This conductor feeds phase L1, 2.5 A, from the contactor's clamp to the bracket of the first pole. Coordinates: x from the clamp's axis, y from the relay's front face, z from its underside.

- Bracket: a flat steel face at x -0.45, looking toward +x, free from y 42 to 48.5 and z 34.5 to 40.5.
- Rear wall, y 48.8 to 50: a slot open at the top, 1.8 mm wide, centred on x 0.45, floor at z 38.1.
- Behind the wall, the upper housing's back is at y 51.7.
- Fork, y 56.3 to 59: open below, on x 0; it narrows from 2.2 mm at the mouth to 1.8 mm at z 48.7, roof at z 49.6. It takes the clamp's side forces.
- Clamp: takes a 1.8 mm round end on z 48.7 and needs 8 mm or more of bare metal behind the fork.

Make 200,000 a year for dry cabinets.

The clamp wants a 1.8 mm round end, so the whole conductor is one piece of 1.8 mm copper wire. Its 2.5 mm² carry 2.5 A at 1 A/mm², which adds next to no heat beside the sensor.

It starts at y 42.2 and lies against the bracket up to y 48.5. That gives 6.3 mm of contact for brazing. On z 39 it fills the slot in the rear wall, then rises at y 53.5 and runs back on z 48.7. The rise also takes up the 0.45 mm between slot and clamp.

Both bends have a centreline radius of 2.7 mm, so the inner radius equals the wire's diameter. The upper bend ends at y 56.2, just before the fork, which therefore holds a straight length. The riser clears the housing's back by 0.9 mm.

The end at y 72 leaves 13 mm bare behind the fork. A 5 µm tin coat keeps the clamped surface from oxidising.

The part in FreeCAD (millimetres):

```python
"""Input pin L1. The origin is on the clamp's axis in x, 33.5 behind the relay's front face and 36 above its underside."""

import math

import FreeCAD as App
import Part
from FreeCAD import Vector

AUX_PITCH = 8.7
AUX_X = [k * AUX_PITCH for k in range(-2, 3)]
POLE_PITCH, POLE_Y, ROOT_Z = 10.8, 33.5, 36
POLE_X = [-17.4 + k * POLE_PITCH for k in range(3)]
BIMETAL_T = 0.9
TANG_Y = (8.7, 14)
PIN_D = 1.8
PIN_Z = 48.7
PIN_END = 72
EXIT_Z = 39
RISER_Y = 53.5


def bent(corners, d):
    """Wire through the corners, each rounded with a tangent arc."""
    radius = 1.5 * d
    points = [Vector(*c) for c in corners]
    edges = []
    start = points[0]
    for before, corner, after in zip(points, points[1:], points[2:]):
        back = (before - corner).normalize()
        ahead = (after - corner).normalize()
        half = back.getAngle(ahead) / 2
        setback = radius / math.tan(half)
        inward = (back + ahead).normalize()
        arc_start = corner + back * setback
        arc_mid = corner + inward * (radius / math.sin(half) - radius)
        arc_end = corner + ahead * setback
        edges.append(Part.LineSegment(start, arc_start).toShape())
        edges.append(Part.Arc(arc_start, arc_mid, arc_end).toShape())
        start = arc_end
    edges.append(Part.LineSegment(start, points[-1]).toShape())
    return Part.Wire(edges)


def pin_path(pole):
    """From the bracket, cranked up and across to the contactor's pitch."""
    x, across = (PIN_D - BIMETAL_T) / 2, AUX_X[pole] - POLE_X[pole]
    riser, low, high = RISER_Y - POLE_Y, EXIT_Z - ROOT_Z, PIN_Z - ROOT_Z
    return bent([(x, TANG_Y[0], low), (x, riser, low), (across, riser, high), (across, PIN_END - POLE_Y, high)], PIN_D)


pole = 0
path = pin_path(pole)
d = PIN_D

# The pin leaves the bracket along y
profile = Part.Wire(Part.Circle(path.OrderedVertexes[0].Point, Vector(0, 1, 0), d / 2).toShape())

result = path.makePipeShell([profile], True, False)
Part.show(result)
```
